- Links the three crank pins of an orbital shaker and carries the four posts of its table. It moves round a 20 mm circle without turning.
- Datum: centre of the pin pattern, and the top faces of the bearing cups' flanges, on which it rests.
- Cups at (0,120) and (±103.9,-60): 43.96 mm spigots stand 7 mm above the flanges. Each flange is 68 mm across, with three M5 threads on a 56 mm circle, one toward +x.
- Each cup must be able to shift 0.5 mm any way before it is tightened, because three cranks on one plate are overconstrained.
- Posts: 16 mm in diameter, at (±102,±135), each with an M6 thread in its lower end.
- Insulation hangs 15 mm above the flanges; screw heads, 2.75 mm high, must clear it.
- Load: 550 N sideways, turning, 137 mm above the flanges. Every orbiting kilogram adds 27 N of shaking.
- 1,500 a year.

This plate must be stiff and light, and must not force the cranks. I cut it by laser from 8 mm aluminium plate and drill the screw holes in a jig.

The cup holes are 45 mm for 43.96 mm spigots, and their screw holes are 6 mm for M5. Each cup can therefore find its place on its pin, 0.5 mm each way, before it is clamped. That also makes laser accuracy enough for the large holes.

The load's moment at the plate's top is 550 x 0.129 = 71 N m. Tilting about a diagonal, it pulls on one post with 71 / 0.326 = 218 N. The rear posts stand 69 mm from the nearest cup flange. The 15 N m bends a strip about 95 mm wide, at roughly 15 MPa.

The spigots end 1 mm below the top face, and the screw heads stay 4 mm under the insulation. Between the cups a 110 x 170 mm window takes out 0.4 kg, or 11 N of shaking. The outline narrows toward front and rear, where only the posts and one cup need support.

CAD program (CadQuery, mm):

```python
"""Drive plate."""

import math

import cadquery as cq

CLEAR = {3: 3.4, 4: 4.5, 5: 5.5, 6: 6.6}
CRANK_CIRCLE = 120
HOUSING_D = 44
HOUSING_PCD = 56
CUP_FLOAT = 1
PLATE_T = 8
POSTS = (204, 270)


def ring(diameter, count, start=0):
    angles = [math.radians(start + 360 * k / count) for k in range(count)]
    return [(diameter / 2 * math.cos(a), diameter / 2 * math.sin(a)) for a in angles]


def both_sides(half):
    return [*half, *((-x, y) for x, y in reversed(half))]


CRANK_PATTERN = ring(2 * CRANK_CIRCLE, 3, 90)
HOUSING_SCREWS = ring(HOUSING_PCD, 3)

window = (
    cq.Workplane("XY")
    .center(0, -20)
    .rect(110, 170)
    .extrude(PLATE_T)
    .edges("|Z")
    .fillet(20)
)

plate = (
    cq.Workplane("XY")
    .polyline(both_sides([(116, -149), (146, -60), (146, -14), (116, 160)]))
    .close()
    .extrude(PLATE_T)
    .edges("|Z")
    .fillet(12)
    .cut(window)
)

plate = (
    plate.faces(">Z")
    .workplane(origin=(0, 0, 0))
    .pushPoints(CRANK_PATTERN)
    .hole(HOUSING_D + CUP_FLOAT)  # each cup finds its place on its crank pin before it is screwed tight
    .pushPoints([(cx + x, cy + y) for cx, cy in CRANK_PATTERN for x, y in HOUSING_SCREWS])
    .hole(5 + CUP_FLOAT)
    .rarray(*POSTS, 2, 2)
    .hole(CLEAR[6])
)

result = plate
```
